- Carries the hearth and lining of a wood fireplace above the firebox floor, and lets combustion air through beneath.
- Datum: centre line, casing front (y = 0), firebox floor (z = 0). Millimetres.
- Refractory stands on its upper face at z = 77.
- Firebox side walls: x = ±(415 − 0.268 (y − 90)). Back wall y = 510, with 3 of paper. A front panel ends at y = 103.5.
- A 38 blanket lies on the floor from y = 155 back. Air rises through an 80 port in the floor and leaves through three arches in the front panel, 200 wide, 40 high, 260 apart.
- Two andirons bolt on from above: M6 at x = ±170, y = 163 and 227. No access below once it is in.
- Load: 46 kg of lining, 3.5 kg of andirons, 250 N of logs; hot.
- 1,200 a year.

A bridge is enough: one 3 mm S235 plate, laser-cut, with its front and back edges folded down as legs. It stands loose on the floor, so it can go in after the firebox is welded.

The legs are 382 mm apart. With the logs in the middle and the rest spread, the moment is 250 × 382/4 + 490 × 382/8 = 47 N·m. On a section 707 mm wide and 3 mm thick that gives about 45 MPa, which leaves room for the loss of strength when hot.

Plate and blanket leave 36 mm for air. Three slots of 160 × 30 mm in the front leg face the arches. Together they open about 138 cm², against 50 for the port, so they don't throttle the fire.

The andirons' four holes are 8 mm, to centre M6 weld nuts underneath, since nobody can hold a nut there later. The tapered outline stays 1 mm off the walls.

CAD program (CadQuery, mm):

```python
"""Hearth support. Here z = 0 is the casing's underside, 138 below the firebox floor."""

from math import cos, radians, tan
import cadquery as cq

PLATE = 3
WELD_NUT_HOLE = 8  # for the collar of a DIN 929 M6 nut
JAMB = 415
KNEE = 90
BACK = 510
TAPER = 15
FLOOR = 138
HEARTH = 215
VENT_X = 260
VENT_W = 200
PAPER = 3
SUPPORT_FRONT = 125
ANDIRON_X = 170
ANDIRON_Y = 195
ANDIRON_BOLTS = 64


def mirrored(points):
    return list(points) + [(-x, y) for x, y in reversed(points)]


def inside(y, gap=0):
    """A point this far inside the firebox's tapered wall."""
    return JAMB - (y - KNEE) * tan(radians(TAPER)) - gap / cos(radians(TAPER)), y


ANDIRON_SCREWS = [(i * ANDIRON_X, ANDIRON_Y + j * ANDIRON_BOLTS / 2) for i in (1, -1) for j in (1, -1)]


def flange(y, half_length, t, s):
    """A square flange down from the hearth, its outer face at y and its bend towards s."""
    return (
        cq.Workplane("YZ")
        .moveTo(y, FLOOR)
        .lineTo(y, HEARTH - 2 * t)
        .tangentArcPoint((y + s * 2 * t, HEARTH), relative=False)
        .lineTo(y + s * 3 * t, HEARTH)
        .lineTo(y + s * 3 * t, HEARTH - t)
        .lineTo(y + s * 2 * t, HEARTH - t)
        .tangentArcPoint((y + s * t, HEARTH - 2 * t), relative=False)
        .lineTo(y + s * t, FLOOR)
        .close()
        .extrude(half_length, both=True)
    )


near, far = inside(SUPPORT_FRONT + 2 * PLATE, 1), inside(BACK - PAPER - 2 * PLATE, 1)

vents = (
    cq.Workplane("XZ", origin=(0, SUPPORT_FRONT, FLOOR + 34))
    .rarray(VENT_X, 1, 3, 1)
    .slot2D(VENT_W - 40, 30)
    .extrude(-PLATE)
)
drills = (
    cq.Workplane("XY", origin=(0, 0, HEARTH - 2 * PLATE))
    .pushPoints(ANDIRON_SCREWS)
    .circle(WELD_NUT_HOLE / 2)
    .extrude(3 * PLATE)
)

support = (
    cq.Workplane("XY", origin=(0, 0, HEARTH - PLATE))
    .polyline(mirrored([near, far]))
    .close()
    .extrude(PLATE)
    .union(flange(SUPPORT_FRONT, near[0] - 4, PLATE, 1))
    .union(flange(BACK - PAPER, far[0] - 4, PLATE, -1))
    .cut(vents)
    .cut(drills)
)

result = support
```
